A robot's shelf needs an edge that stops dropped screws and small workpieces from rolling into the machine.

The shelf is a steel plate 19 mm thick. From the robot's axis, its corners lie at x/y -10/210, -212/80, -212/0, -156/-86, -108/-108, -108/-200, 212/-200 and 212/210 mm. All are rounded to 6 mm, except the hollow one at -108/-108, which has 10.8 mm.

The edge must stand at least 20 mm above the plate's top and may not hang below its underside, which lies on the machine's frame. A tab 50 mm wide will be welded to its outside at the front, from x = 24 to 74. Everything is painted together afterwards. Coolant mist is constant; the only loads are knocks. Yearly need: 3,000.

One flat bar bent right round leaves a single joint to weld; eight strips would leave eight, all at corners. I choose mild steel, which welds to the plate and takes the same paint.

The bar is 44.45 x 4.76 mm, standing on edge. Its top lies 27 mm above the shelf. Its lower edge ends 17.4 mm below the shelf's top, 1.6 mm short of the underside, so the bar doesn't reach the frame. That step is too small for a weld: a 3 mm fillet there would stand 1.4 mm below the plate and hold it off the frame. The bar is welded on the inside instead, with a 3 mm fillet right round on the plate's top, which also keeps coolant on the shelf out of the joint.

Every bend has an inside radius of 6 mm, about 1.3 times the thickness. At the hollow corner the bar bends the other way, and the plate's 10.8 mm radius there is just 6 mm plus the bar, so one bending tool does all eight.

The ends meet with a 2 mm gap at x = 100 on the straight rear side. That is more than 100 mm from either corner, and away from the tab.

The part in CadQuery (millimetres):

```python
"""Shelf rim."""

import cadquery as cq

BAR = 4.76
SHELF_BEND, RIM_HEIGHT, RIM_TOP, SHELF_FRONT = 6, 44.45, 27, -200
SHELF_CORNERS = [(-10, 210), (-212, 80), (-212, 0), (-156, -86), (-108, -108), (-108, SHELF_FRONT), (212, SHELF_FRONT), (212, 210)]
RIM_SEAM = 100

hollow = cq.selectors.NearestToPointSelector((*SHELF_CORNERS[4], RIM_TOP - RIM_HEIGHT / 2))
upright = cq.selectors.ParallelDirSelector(cq.Vector(0, 0, 1))

rim = (
    cq.Workplane("XY", origin=(0, 0, RIM_TOP - RIM_HEIGHT))
    .polyline(SHELF_CORNERS)
    .close()
    .extrude(RIM_HEIGHT)
    .edges(upright - hollow)
    .fillet(SHELF_BEND)
    .edges(hollow)
    .fillet(SHELF_BEND + BAR)
    .faces("<Z or >Z")
    .shell(BAR)
)

# the seam, drawn open as it is before welding
result = rim.cut(cq.Workplane("XY").box(2, 20, 100).translate((RIM_SEAM, 210, 0)))
```
